Both one-way valves of a small air pump are to come from one part, clamped between two plates. From the pump's centre, it lies in a recess 12.0 x 8.4 mm and 0.5 mm deep, centred at y 2.7. At x +2.5 air comes up from a port at y 2 and leaves upward at y 4.2; at x -2.5 it also enters from the chamber above at y 2 and must go down, leaving at y 4.2. The ports are up to 1.6 mm across. Each valve has a pocket 3.8 x 4.8 mm and 0.7 mm deep to open into, reaching from y 0.3 to 5.1, and a bead 0.12 mm high round it presses on the part. The valves work 150 times a second with 20 kPa across them. 10,000 pumps are built a year.

One silicone sheet, 11.6 x 8 x 0.5 mm, makes both flaps and the seal round them. Its thickness fills the recess, so the 0.12 mm bead squeezes it by 24 %.

Each flap is a tongue 2.6 mm wide and 3 mm long, rooted at y 0.3. It covers its port with about 0.5 mm to spare at the tip and sides. The tip ends at y 3.3, and the window goes on to y 5.1, so air passes beyond it to the way out.

The flap closes by its own spring. With a modulus of 1.5 MPa it rings at about 320 Hz (0.16 x t / L² x √(E/ρ)), twice the stroke rate, so it can follow.

The slots beside the flaps are 0.6 mm wide, too fine for a steel-rule die, so the sheet is cut by laser.

The model, in FreeCAD:

```python
"""Flap sheet. The inlet flap, at x +2.5, lifts into the plate above, the outlet flap, at x -2.5, into the plate below"""

import FreeCAD as App
import Part
from FreeCAD import Vector

FLAP_T = 0.5
FLAP_X = 2.5
FLAP_Y = 2
FLAP_W = 2.6
FLAP_L = 3
FLAP_SLOT = 0.6
WINDOW_L = 4.8
SHEET_W = 11.6
SHEET_L = 8
FLAP_ROOT = FLAP_Y + FLAP_W / 2 - FLAP_L
WINDOW_W = FLAP_W + 2 * FLAP_SLOT
SHEET_Y = FLAP_ROOT + WINDOW_L / 2

sheet = Part.makeBox(SHEET_W, SHEET_L, FLAP_T, Vector(-SHEET_W / 2, SHEET_Y - SHEET_L / 2, 0))
corners = [e for e in sheet.Edges if abs(e.CenterOfMass.z - FLAP_T / 2) < 1e-6]
sheet = sheet.makeFillet(1, corners)

for x in (FLAP_X, -FLAP_X):
    window = Part.makeBox(WINDOW_W, WINDOW_L, FLAP_T, Vector(x - WINDOW_W / 2, FLAP_ROOT, 0))
    flap = Part.makeBox(FLAP_W, FLAP_L, FLAP_T, Vector(x - FLAP_W / 2, FLAP_ROOT, 0))
    sheet = sheet.cut(window.cut(flap))

result = sheet
Part.show(result)
```
